Floor of a rack unit limited to 12 kg (118 N). It carries the inner parts and returns radio-frequency current to the case. Datum, mm: x centreline, y front panel's face, z case's underside.

The floor's top is at z 5. Screw heads under it, 2.4 high, stay above z 0.

- Side walls: inner faces x ±218; screws from outside at y 137/237/337, z 14. Their front flanges reach x ±200.
- Front panel: back at y 3; M3 studs with 4.5 feet at x 0/±160, z 14.
- Rear panel: its flange lies on the floor, its bend starts at y 406.

M3 from below (x; y):
- bulkhead 0/±112; 114
- partition 20; 210/330
- rear panel −148/50/100; 399
- small supply −127/−53; 31/93
- heat sink −80.5/4.5; 173/333

M4 from below:
- main supply −174/−124; 200/350
- capacitors 50/94/130/174; 153/253.5
- single points (152, 278), (80, 346), (72, 278), (112, 219.5)

Cable ties: (45, 62), (125, 62). Yearly: 300.

Mass decides the material. The floor area alone, 436 × 403 × 2 mm, weighs 0.94 kg in aluminium and 2.8 kg in steel, out of 12 kg allowed. I use 2 mm 5052-H32, punched on a turret and folded, so 300 a year need no dedicated tools. A conversion coat keeps the seams conductive.

The underside lies at z 3, so the 2.4 mm screw heads stay inside the case. The sheet ends at y 406, where the rear panel's bend begins.

Three edges fold up 20 mm. The side flanges stop 4 mm short of the corners, clear of the walls' bends. The front flange clears the walls' front flanges by 2 mm.

The wall screws come from outside, so the side flanges have six 4.2 mm holes for clinch nuts. At full weight each screw takes 118 / 6 = 20 N. The 5 mm front holes pass over the studs' feet.

Two bridges, lanced 4 mm high, take the cable ties.

The model, in OpenSCAD:

```openscad
// Base. The origin is the middle of the floor's underside, at (0, 204.5, 3) from the brief's datum.

$fn = 96;
eps = 0.01;

M3_CLEAR = 3.4;
M4_CLEAR = 4.5;
CLINCH_HOLE = 4.2;
PANEL_T = 3;
STUD_HOLE = 5;
CASE_W = 440;
CASE_BACK = 410;
T = 2;        // sheet
BEND = 2;     // inside radius
FLANGE = 20;
SEAM = 11;    // screw line from the outer face
FOLD = T + BEND;  // the corners between flanges stay open by this much
BASE_Z = 3;
FLOOR = BASE_Z + T;
REAR_Y = CASE_BACK - T;
INSIDE_W = CASE_W - 2 * T;
MID_Y = (PANEL_T + REAR_Y) / 2;
BULKHEAD_Y = 125;
PARTITION_X = 31;
// lanced from the sheet for a cable tie
BRIDGE_L = 22;
BRIDGE_W = 4;
BRIDGE_H = 4;
FAN_X = [-38, 154];
MAIN_PITCH = [150, 50];
AUX_PITCH = [74, 62];
SINK_W = 91;
SINK_LEG = 6;
SINK_Y = 253;
CAP_X = [72, 152];  // load, tune
CAP_Y = 157;        // y of the front frame's inner face
STACK = 60;
BLADE_T = 1;
PILLAR_L = 15;
LINK_T = 1.5;
CAP_L = 2 * PILLAR_L + STACK + BLADE_T + LINK_T;
FRAME_T = 8;
FRAME_FEET = 44;
COIL_PITCH = 9;
COIL_TURNS = 8;
COIL_LEG = 41;
COIL_EYE = 7;
POST_Y = 278;
PADDER_REACH = 15;
POSTS = [[CAP_X[1], POST_Y],
         [CAP_X[1] - COIL_TURNS * COIL_PITCH, POST_Y + 2 * (COIL_LEG - COIL_EYE)]];

// Four places around a centre.
function grid(centre, pitch) =
    [for (i = [-0.5, 0.5], j = [-0.5, 0.5]) centre + [i * pitch.x, j * pitch.y]];

// Places in the case
BASE = [0, MID_Y - T / 2, BASE_Z];
MAIN = [-149, 275];
AUX = [-90, 62];
SINK = [FAN_X[0], SINK_Y];
PADDER = [(CAP_X[0] + CAP_X[1]) / 2, CAP_Y + CAP_L - PILLAR_L - PADDER_REACH];
BRIDGES = [for (x = [125, 45]) [x, 62, FLOOR]];
WALL_BASE = [for (k = [0:2]) 137 + 100 * k];
BASE_BULKHEAD = [for (x = [-112, 0, 112]) [x, BULKHEAD_Y - SEAM]];
BASE_REAR = [for (x = [-148, 50, 100]) [x, CASE_BACK - SEAM]];
BASE_PARTITION = [for (y = [210, 330]) [PARTITION_X - SEAM, y]];
BASE_STUDS = [-160, 0, 160];
MAIN_SCREWS = grid(MAIN, [MAIN_PITCH.y, MAIN_PITCH.x]);
AUX_SCREWS = grid(AUX, AUX_PITCH);
SINK_SCREWS = grid(SINK, [SINK_W - SINK_LEG, 160]);
FRAME_SCREWS = [for (x = CAP_X)
    each grid([x, CAP_Y + CAP_L / 2], [FRAME_FEET, CAP_L + FRAME_T])];
RETURN_SCREW = [CAP_X[0], POST_Y];

// A flange bent up to +z, with its ends in from the corners.
module flange(turn, edge, length, inset) {
    rotate([0, 0, turn])
        translate([edge - FOLD, length / 2 - inset, FOLD])
            rotate([90, 0, 0])
                linear_extrude(length - 2 * inset)
                    polygon(concat(
                        [for (a = [-90:3.75:0]) FOLD * [cos(a), sin(a)]],
                        [[FOLD, FLANGE - FOLD], [BEND, FLANGE - FOLD]],
                        [for (a = [0:-3.75:-90]) BEND * [cos(a), sin(a)]],
                        [[-eps, -BEND], [-eps, -FOLD]]));
}

// A sheet of w x h outside with flanges on the east, west and south.
module pan(w, h) {
    translate([-w / 2 + FOLD, -h / 2 + FOLD, 0])
        cube([w - 2 * FOLD, h - FOLD, T]);
    flange(0, w / 2, h, FOLD);
    flange(180, w / 2, h, FOLD);
    flange(270, h / 2, w, FLANGE);
}

// Holes through the floor.
module holes(spots, d) {
    for (p = spots)
        translate([p.x, p.y, BASE_Z - eps])
            cylinder(d = d, h = T + 2 * eps);
}

// Half lengths of a bridge's hump and of the shorter one out of its back
HUMP = (BRIDGE_L + T * tan(22.5)) / 2;
HOLLOW = (BRIDGE_L - T * tan(22.5)) / 2;

module bridge_window() {
    rotate([90, 0, 0])
        linear_extrude(BRIDGE_W, center = true)
            polygon([[-HOLLOW, -T - eps], [HOLLOW, -T - eps], [HOLLOW, -T],
                     [HOLLOW - BRIDGE_H, BRIDGE_H - T],
                     [-HOLLOW + BRIDGE_H, BRIDGE_H - T], [-HOLLOW, -T]]);
}

module bridge() {
    rotate([90, 0, 0])
        linear_extrude(BRIDGE_W, center = true)
            polygon([[-HUMP, -T], [-HOLLOW, -T],
                     [-HOLLOW + BRIDGE_H, BRIDGE_H - T],
                     [HOLLOW - BRIDGE_H, BRIDGE_H - T],
                     [HOLLOW, -T], [HUMP, -T], [HUMP, 0],
                     [HUMP - BRIDGE_H, BRIDGE_H],
                     [-HUMP + BRIDGE_H, BRIDGE_H], [-HUMP, 0]]);
}

difference() {
    pan(INSIDE_W, REAR_Y - T - PANEL_T);

    translate(-BASE) {
        // clinch nuts in the side flanges
        for (s = [-1, 1], y = WALL_BASE)
            translate([s * (CASE_W / 2 - 2 * T - eps), y, BASE_Z + SEAM])
                rotate([0, 90 * s, 0])
                    cylinder(d = CLINCH_HOLE, h = T + 2 * eps);

        holes(concat(BASE_BULKHEAD, BASE_REAR, BASE_PARTITION, AUX_SCREWS, SINK_SCREWS), M3_CLEAR);

        // front panel's studs
        for (x = BASE_STUDS)
            translate([x, PANEL_T - eps, BASE_Z + SEAM])
                rotate([-90, 0, 0])
                    cylinder(d = STUD_HOLE, h = T + 2 * eps);

        holes(concat(MAIN_SCREWS, FRAME_SCREWS, POSTS, [RETURN_SCREW, PADDER]), M4_CLEAR);

        for (p = BRIDGES)
            translate(p) bridge_window();
    }
}

translate(-BASE)
    for (p = BRIDGES)
        translate(p) bridge();
```
